- Guides the rack of a drill mast as it slides 490 mm up and down at 20 mm/s.
- Datum: the rack's tooth tips at x = 0, its middle at y = 0; x points to the rack's back.
- Rack: stainless steel, 9.53 mm wide and 7.94 mm deep. Each side has a groove from x = 4 to 6.5, which leaves a waist of 5.2 mm.
- Support: a flat wall at y = 11.
- Load: 65 N, toward or away from the teeth.
- Room: the mast's tube is taped to the rack's back. The tape begins at x = 7.9 and the tube at x = 8.5; neither may be touched.
- Dry sand and dust, so no grease.
- Two to a rover, 6 a year.

With no grease allowed, the guide itself must slide well, so it is acetal, milled from a block. It slides dry on stainless steel.

The rack can be held only from its sides, since its teeth and its back are both in use. I cut a T-slot whose two lips enter the grooves. The lips are 2.4 mm thick in 2.5 mm grooves, and 5.3 mm apart over the 5.2 mm waist: 0.05 mm of play on each face. Everywhere else the slot stands clear, by 0.25 mm at the rack's sides and 0.6 mm at the tooth tips, so sand isn't ground in there.

At 16 mm long the two lips bear on about 68 mm², so 65 N makes 1 MPa. The front ends at x = 6.45, which leaves 1.5 mm to the tape and 2.1 mm to the tube.

Behind the slot 7.4 mm of material is left. Two M3 threads, 13 mm deep, run into it from the wall's side.

The model, in OpenSCAD:

```openscad
// Rack guide. A T-slot that runs dry on the rack; x from the tips of the rack's teeth, y from its middle.

$fn = 96;
eps = 0.01;

PITCH = 0.5;  // M3
DRILL_X = 333;
DRILL_Y = 2;
UPRIGHT_Y = 13;
TUBE_D = 34.925;
RACK_W = 9.525;
RACK_H = 7.938;
RACK_GROOVE = 2.5;
RACK_GROOVE_AT = 4;
RACK_WAIST = 5.2;
RIM_FLAT = 0.4;
RACK_BACK = TUBE_D / 2 - RIM_FLAT;
RACK_TIP_X = DRILL_X - RACK_BACK - RACK_H;
GUIDE_BACK = 300;
GUIDE_SIDE = -6.5;
GUIDE_L = 16;
GUIDE_SCREWS = [for (z = [4, 12]) [303.7, z]];

LIP_X = [RACK_TIP_X + RACK_GROOVE_AT + 0.05, RACK_TIP_X + RACK_GROOVE_AT + RACK_GROOVE - 0.05];
T_SLOT_W = RACK_W + 0.5;
T_SLOT_FLOOR = RACK_TIP_X - 0.6;

module rect(xs, ys) {
    translate([xs[0], ys[0]])
        square([xs[1] - xs[0], ys[1] - ys[0]]);
}

// Blind threads, drilled three pitches deeper; down along -y.
module tapped(d, depth) {
    rotate([90, 0, 0]) {
        translate([0, 0, -eps])
            cylinder(d = d, h = depth + eps);
        translate([0, 0, -eps])
            cylinder(d = d - PITCH, h = depth + 3 * PITCH + eps);
    }
}

module profile() {
    difference() {
        rect([GUIDE_BACK, LIP_X[1]], [GUIDE_SIDE - DRILL_Y, UPRIGHT_Y - DRILL_Y]);
        rect([T_SLOT_FLOOR, LIP_X[0]], [-T_SLOT_W / 2, T_SLOT_W / 2]);
        rect([LIP_X[0] - eps, LIP_X[1] + eps], [-RACK_WAIST / 2 - 0.05, RACK_WAIST / 2 + 0.05]);
    }
}

module guide() {
    translate([-RACK_TIP_X, 0, 0])
        difference() {
            linear_extrude(GUIDE_L)
                profile();
            for (s = GUIDE_SCREWS)
                translate([s[0], UPRIGHT_Y - DRILL_Y, s[1]])
                    tapped(3, 13);
        }
}

guide();
```
